Each main wheel of a pool robot turns on a hollow stub axle, and this part keeps it there and covers the hub. Measured inward from the stub's outer end, the stub's bore runs 34 mm, tapering from 10.7 to 10.1 mm, and opens behind a flat wall; the wheel's hub is 20.6 mm across, ends 0.4 mm short of the stub's end and must stay free to turn. Nothing may stand out past the wheel's face, 5.5 mm beyond the stub's end, and dragging the full robot sideways over the pool's edge can push a wheel outward with 30 N. It lives in chlorinated water, is fitted by hand from outside, and 200,000 are used a year.

A snap pin needs no screw and no access from inside. Acetal suits it: it springs back, slides well and does not rust. It is injection moulded, with slides for the stem.

The cap is 24 mm across, so it overlaps the 20.6 mm hub all round, and 3.4 mm high, so it stays 2.1 mm inside the wheel's face. The stem is 9.8 mm across and 34.4 mm long to the barbs. A slot at least 2.6 mm wide splits its last 19 mm into two springy halves, and a core hollows it.

Each barb is the stem's own round set out by 0.6 mm. The barbs measure 11 mm across and must close by 0.9 mm to pass the bore's narrow end, which the slot allows. Behind the wall they catch on about 8 mm² in all, so 30 N gives about 4 MPa. Their shoulders are square, so a pull does not wedge the halves together.

A stem exactly as long as the bore would have no play: if moulding left it 0.2 mm short, the barbs would stay inside the bore and not catch. So the stem is 0.4 mm longer than the bore up to the barbs; the cap can shift outward by that 0.4 mm, and still stays 1.7 mm inside the wheel's face.

The part in CadQuery (millimetres):

```python
"""Wheel pin. The hub cap with its split stem, which snaps through the stub axle; z = 0 is the cap's underside."""

import math
import cadquery as cq

SIDES = (1, -1)
THICK = 3  # the wall behind which the barbs catch
HOUSING_X = 137
STUB_END = 168
WHEEL_PIN_D = 9.8
HUB_CAP_D = 24
WHEEL_PIN_GRIP = STUB_END - HOUSING_X + THICK + 0.4  # the bore's length and some play, so that the barbs come out behind the wall
WHEEL_BARB = 0.6  # each barb is the stem's own round set out by this, so that it passes the bore as the slot closes


def tan(degrees):
    return math.tan(math.radians(degrees))


def turned(*points):
    """A body of revolution about z from its half section (r, z)."""
    return cq.Workplane("XZ").polyline(points).close().revolve(360, (0, 0), (0, 1))


def wheel_pin_bore():
    high = WHEEL_PIN_GRIP + 5
    return cq.Workplane("XY", origin=(0, 0, -high)).circle(6 / 2).extrude(high, taper=0.6)


def wheel_pin_slot():
    """The slot through the stem, narrowest at its middle and drafted toward both sides."""
    high = 7
    more = high * tan(2)
    section = cq.Sketch().rect(2.6 + 2 * more, 22 + 2 * more).vertices().fillet(1 + more)
    return (
        cq.Workplane("XZ", origin=(0, high, -WHEEL_PIN_GRIP + 4))
        .placeSketch(section)
        .extrude(high, taper=2)
        .mirror("XZ", union=True)
    )


r, grip = WHEEL_PIN_D / 2, WHEEL_PIN_GRIP

part = (
    turned((0, 3.4), (6, 3.3), (HUB_CAP_D / 2, 2.4), (HUB_CAP_D / 2, 0.2), (r, 0), (r, -grip), (0, -grip))
    .edges("%CIRCLE")
    .edges(cq.selectors.RadiusNthSelector(-1))
    .edges(">Z")
    .fillet(1.2)
)

barb = turned((0, -grip), (r, -grip), (r, -grip - 0.7), (r - 2 * WHEEL_BARB, -grip - 4), (0, -grip - 4))
for s in SIDES:
    part = part.union(barb.translate((s * WHEEL_BARB, 0, 0)))

result = part.cut(wheel_pin_bore()).cut(wheel_pin_slot())
```
